Inside a crawler's hull, two gear motors lie side by side and drive the tracks through bevel gears. One part holds both motors.

Datum: the bevel wheels' axis, which runs across the hull; x forward, z up.
- Motor axes: y ±17, z 0, along x. Mounting faces at x -44, looking forward. Each motor is 32 mm in diameter, with a 21 mm centring boss 1.5 mm high and four M3 threads on a 26 mm circle.
- Each pinion's 14 mm hub runs in a bush, 16 mm outside, from x -40 to -30. The teeth lie ahead of it.
- Hull: side walls at y ±35; a flat floor at z -22, from x -52 to -22; open above to z 27.
- The bevel wheels are 49.3 mm in diameter.
- Each pinion's teeth push sideways with about 460 N, at peak 700 N.
- The part is lowered in with its motors and slid forward into mesh; its place must then be fixed exactly.
- 60 a year.

Bevels only run well while their axes meet, so position and stiffness decide this part. I mill it from one piece of aluminium: a 5.5 mm upright wall for the motors and a 5 mm foot on the floor.

Each motor's centring seat and its bush's bore are cut in one set-up and share an axis. The bush takes the teeth's side force, which would otherwise bend the gearhead's shaft. It sits in a 20 mm boss that reaches forward to x -30. The thin wall alone would let that boss tip, so a 10 mm web ties it down to the foot, with 3 mm fillets.

The foot ends at x -23.5, within the flat floor and clear of the wheels' rims. Three M4 screws hold it. Two 3 mm dowels fix it once the gears are in mesh. At 69.8 mm wide, it drops between the walls with 0.1 mm on each side.

The model, in CadQuery:

```python
"""Motor bracket."""

import math
import cadquery as cq

BOTH = (-1, 1)
CLEARANCE = {2: 2.4, 2.5: 2.9, 3: 3.4, 4: 4.5, 5: 5.5, 8: 8.4}


def polar(r, degrees):
    return r * math.cos(math.radians(degrees)), r * math.sin(math.radians(degrees))


def circle_of(pcd, count, first):
    return [polar(pcd / 2, first + 360 * k / count) for k in range(count)]


FLOOR_Z = -22
BRACKET_X, BRACKET_FOOT_X, BRACKET_FOOT_T, BRACKET_Y, BRACKET_TOP = (-44, -38.5), -23.5, 5, 34.9, 17
BRACKET_SCREWS, BRACKET_DOWELS = [(-32.4, 30.8 * k) for k in (-1, 0, 1)], [(-27, 31.2 * s) for s in BOTH]
DOWEL_BORE = 3.02
PINION_BUSH, PINION_BOSS, PINION_BOSS_X = (14, 16, 10), 20, -30  # takes the tooth load off the gearhead
BRACKET_WEB, BRACKET_WEB_R = 10, 3  # ties each boss to the foot, so that the bevels stay on one apex under load
MOTOR_Y = 17
MOTOR_PCD = 26
MOTOR_PILOT = 21
PILOT_DEPTH = 2
BRACKET_T = BRACKET_X[1] - BRACKET_X[0]
BOSS_L = PINION_BOSS_X - BRACKET_X[1]

plate = (
    cq.Workplane("XY", origin=(BRACKET_X[0], 0, FLOOR_Z))
    .box(BRACKET_T, 2 * BRACKET_Y, BRACKET_TOP - FLOOR_Z, centered=(False, True, False))
    .edges("|X and >Z").fillet(6)
)
foot = (
    cq.Workplane("XY", origin=(BRACKET_X[1], 0, FLOOR_Z))
    .box(BRACKET_FOOT_X - BRACKET_X[1], 2 * BRACKET_Y, BRACKET_FOOT_T, centered=(False, True, False))
)

# bosses and their webs, with the web's corners rounded into boss and foot
bosses = (
    cq.Workplane("YZ", origin=(BRACKET_X[1], 0, 0))
    .pushPoints([(s * MOTOR_Y, 0) for s in BOTH])
    .circle(PINION_BOSS / 2).extrude(BOSS_L)
    .pushPoints([(s * MOTOR_Y, FLOOR_Z / 2) for s in BOTH])
    .rect(BRACKET_WEB, -FLOOR_Z).extrude(BOSS_L)
    .pushPoints([(0, FLOOR_Z + BRACKET_FOOT_T / 2)])
    .rect(2 * BRACKET_Y, BRACKET_FOOT_T).extrude(BOSS_L)
    .edges("|X")
    .filter(lambda e: math.isclose(abs(abs(e.Center().y) - MOTOR_Y), BRACKET_WEB / 2, abs_tol=1e-4))
    .fillet(BRACKET_WEB_R)
)

bracket = plate.union(foot).union(bosses)

# screws and reamed dowel holes in the foot
bracket = (
    bracket.copyWorkplane(cq.Workplane("XY", origin=(0, 0, FLOOR_Z + BRACKET_FOOT_T)))
    .pushPoints(BRACKET_SCREWS).hole(CLEARANCE[4], BRACKET_FOOT_T)
    .pushPoints(BRACKET_DOWELS).cskHole(DOWEL_BORE, DOWEL_BORE + 0.6, 90, BRACKET_FOOT_T)
)

# motor screws
bracket = (
    bracket.copyWorkplane(cq.Workplane("YZ", origin=(BRACKET_X[1], 0, 0)))
    .pushPoints([(s * MOTOR_Y + y, z) for s in BOTH for y, z in circle_of(MOTOR_PCD, 4, 45)])
    .hole(CLEARANCE[3], BRACKET_T)
)

# motor pilots, then the bush bores from the pilots' floors
axes = [(0, s * MOTOR_Y) for s in BOTH]
bracket = (
    bracket.copyWorkplane(cq.Workplane("ZY", origin=(BRACKET_X[0], 0, 0)))
    .pushPoints(axes).hole(MOTOR_PILOT, PILOT_DEPTH)
    .copyWorkplane(cq.Workplane("ZY", origin=(BRACKET_X[0] + PILOT_DEPTH, 0, 0)))
    .pushPoints(axes)
    .cskHole(PINION_BUSH[1], PINION_BUSH[1] + 1, 90, PINION_BOSS_X - BRACKET_X[0] - PILOT_DEPTH)
)

result = bracket
```
